The elbow of a large robot turns on a 60 mm through pin held in the two prongs of its lower arm. We need the piece that seats the pin in each prong, 400 a year. Measured inward from the prong's outer face: the prong is 45 mm thick, with a 70 H7 bore; a seal for a 70 mm shaft runs at 51 to 61 mm; and the inner ring of a taper roller bearing, 60 mm bore, has its back face at 64 mm and must be clamped there. Outside the face, the pin's M60 × 2 thread starts at 15 mm and takes a lock nut 80 mm across. The face has six M10 threads on a 100 mm circle, on a boss 128 mm across. Each prong carries up to about 35 kN across the pin.

One flanged sleeve does all four jobs: it centres the pin, fills the prong's bore, gives the seal its running surface and passes the nut's clamping force to the bearing.

The nose is 69.96 mm outside and 60 inside, and ends 64 mm in, square on the ring's back face. In the prong, 35 kN over 70 × 45 mm is 11 MPa, which is light for iron and steel.

The flange is 18 mm thick, so the nut seats 3 mm past the start of the thread. At 124 mm across it stays on the boss. The M10 heads reach in to a radius of 42 mm and so clear the 40 mm radius of the nut.

I turn it from thick C45 tube, which saves boring out a solid bar, nose first, and drill the six 11 mm holes in a jig.

CAD program (build123d, mm):

```python
"""Elbow bush. z = 0 is the prong's outer face and z runs outward, so the nose ends at z = -64.
PRONG_FACE and ELBOW_SHOULDER are measured from the middle of the arm."""

import math
from collections import namedtuple
from build123d import *

SLIP = 0.02  # off the radius of every spigot and sliding seat
X, Y, Z = Vector(1, 0, 0), Vector(0, 1, 0), Vector(0, 0, 1)
CLEAR = {3: 3.4, 4: 4.5, 5: 5.5, 6: 6.6, 8: 9, 10: 11, 12: 13.5, 16: 17.5, 20: 22, 24: 26}
SINK = {6: 11, 8: 15, 10: 18, 12: 20}  # counterbores for ISO 4762 heads
Holes = namedtuple("Holes", "plane spots d depth tap pitch thread sink", defaults=(0, 0, 0, 0))


def facing(origin, way):
    """The plane at origin that looks along way."""
    return Plane(origin, x_dir=Y if abs(way.X) > 0.5 else X, z_dir=way)


def at_z(z, way=1, x=0, y=0):
    return facing((x, y, z), Z * way)


def polar(radius, angle):
    return radius * math.cos(math.radians(angle)), radius * math.sin(math.radians(angle))


def circle_of(count, pcd, first=0, skip=()):
    return [polar(pcd / 2, first + 360 * k / count) for k in range(count) if k not in skip]


def oblong(x0, x1, y0, y1, radius=0):
    return [(x0, y0, radius), (x1, y0, radius), (x1, y1, radius), (x0, y1, radius)]


def corner_ends(points, rounded):
    """For each point (u, v, size): where its radius or chamfer starts, the middle of the radius, and where it ends."""
    spots = [Vector(*p[:2]) for p in points]
    for k, (spot, point) in enumerate(zip(spots, points)):
        size = point[2] if len(point) > 2 else 0
        back, ahead = (spots[k - 1] - spot).normalized(), (spots[(k + 1) % len(spots)] - spot).normalized()
        half = math.radians(back.get_angle(ahead)) / 2
        run = size / math.tan(half) if rounded and size else size
        middle = spot + (back + ahead).normalized() * (size / math.sin(half) - size) if rounded and size else None
        yield spot + back * run, middle, spot + ahead * run


def outline(points, plane=Plane.XY, rounded=True):
    """A face through points (u, v) or (u, v, corner radius) that looks along the plane's normal."""
    if sum(a[0] * b[1] - a[1] * b[0] for a, b in zip(points, points[1:] + points[:1])) < 0:
        points = points[::-1]
    ends, edges = list(corner_ends(points, rounded)), []
    for (start, middle, end), following in zip(ends, ends[1:] + ends[:1]):
        if (end - start).length > 1e-6:
            edges.append(Edge.make_line(start, end) if middle is None else Edge.make_three_point_arc(start, middle, end))
        if (following[0] - end).length > 1e-6:
            edges.append(Edge.make_line(end, following[0]))
    return plane * Face(Wire(edges))


def spin(points, plane=Plane.XY, mode=Mode.ADD, rounded=False):
    """Revolves the half section (radius, height) or (radius, height, chamfer) about the plane's normal."""
    section = outline(points, Plane(plane.origin, x_dir=plane.x_dir, z_dir=-plane.y_dir), rounded)
    revolve(section, Axis(plane.origin, plane.z_dir), mode=mode)


def clearance(plane, spots, screw, depth, sink=0):
    return Holes(plane, spots, CLEAR[screw], depth, sink=(SINK[screw], sink) if sink else 0)


def stepped(steps, lead=0):
    """The solid that a stepped hole takes out, with its mouth at the origin."""
    points, top = [(0, 0)], 0
    for diameter, depth in steps:
        points += [(diameter / 2 + lead, -top), (diameter / 2, -top - lead)] if lead else [(diameter / 2, -top)]
        points += [(diameter / 2, -depth)]
        top = depth
    return Solid.revolve(outline(points + [(0, -top)], Plane.XZ), 360, Axis.Z)


def drill(*rows):
    tools = []
    for row in rows:
        steps = [row.sink] if row.sink else [(row.tap, row.thread)] if row.tap else []
        steps += [(row.d, row.depth)] if not steps or row.depth > steps[0][1] else []
        tools += [stepped(steps).moved(row.plane.location * Pos(*spot)) for spot in row.spots]
    if tools:
        add(tools, mode=Mode.SUBTRACT)


PRONG_FACE = 145
ELBOW_PIN_D, ELBOW_PIN_SCREWS = 70, circle_of(6, 100, 30)
ELBOW_BEARING, ELBOW_SHOULDER = (60, 95, 23), 58  # 32012
KEY_PLAY, KEY_SLIDE, BACKLASH = 0.3, 0.03, 0.15


def keyway_top(shaft, key):
    return shaft / 2 + key.height - key.sunk + KEY_PLAY


def hub_keyway(shaft, key, start, end):
    half = (key.width + KEY_SLIDE) / 2
    extrude(outline(oblong(0, keyway_top(shaft, key), -half, half), at_z(start)), end - start, mode=Mode.SUBTRACT)


def tip(gear):
    return gear.module * (gear.teeth / 2 + 1)


def flank(module, teeth):
    """Radius and half angle of an involute tooth gap, from the root to beyond the tip."""
    pressure, pitch = math.radians(20), module * teeth / 2
    base, root, top = pitch * math.cos(pressure), pitch - 1.25 * module, pitch + 1.1 * module
    middle = (math.pi * module + BACKLASH) / 4 / pitch - math.tan(pressure) + pressure
    start = max(base, root)
    points = [(r, math.degrees(middle + math.tan(math.acos(base / r)) - math.acos(base / r))) for r in (start, 0.55 * start + 0.45 * top, top)]
    return [(root, points[0][1])] * (root < base) + points


def flank_edges(points):
    """The arc that follows the involute, and the radial line below its base circle if there is one."""
    return [Edge.make_three_point_arc(*points[-3:])] + [Edge.make_line(*points[:2])] * (len(points) > 3)


def cut_teeth(gear):
    """Spur teeth, one of them on +x."""
    points, step, edges = flank(gear.module, gear.teeth), 360 / gear.teeth, []
    for k in range(gear.teeth):
        rising, falling, following = ([Vector(*polar(r, (k + place) * step + way * a)) for r, a in points] for place, way in ((-0.5, 1), (0.5, -1), (0.5, 1)))
        edges += [*flank_edges(rising), Edge.make_line(rising[-1], falling[-1]), *flank_edges(falling), Edge.make_line(falling[0], following[0])]
    waste = Face(Wire.make_circle(tip(gear) + 2 * gear.module), [Wire(edges)])
    extrude(Pos(0, 0, gear.start) * waste, gear.end - gear.start, dir=Z, mode=Mode.SUBTRACT)


ELBOW_BUSH_NOSE = ELBOW_SHOULDER + ELBOW_BEARING[2] - PRONG_FACE
ELBOW_BORE = ELBOW_BEARING[0] / 2
ELBOW_FLANGE = 18
ELBOW_BUSH = [(ELBOW_BORE, ELBOW_BUSH_NOSE, 0.5), (ELBOW_PIN_D / 2 - SLIP, ELBOW_BUSH_NOSE, 1), (ELBOW_PIN_D / 2 - SLIP, 0), (62, 0, 0.5),
              (62, ELBOW_FLANGE, 1.5), (ELBOW_BORE, ELBOW_FLANGE, 0.8)]
ELBOW_BUSH_HOLES = [clearance(at_z(ELBOW_FLANGE), ELBOW_PIN_SCREWS, 10, ELBOW_FLANGE)]
section = ELBOW_BUSH
holes = ELBOW_BUSH_HOLES
gear = None
keyway = None

with BuildPart() as part:
    spin(section)
    drill(*holes)
    if gear:
        cut_teeth(gear)
    if keyway:
        hub_keyway(*keyway)

result = part.part
```
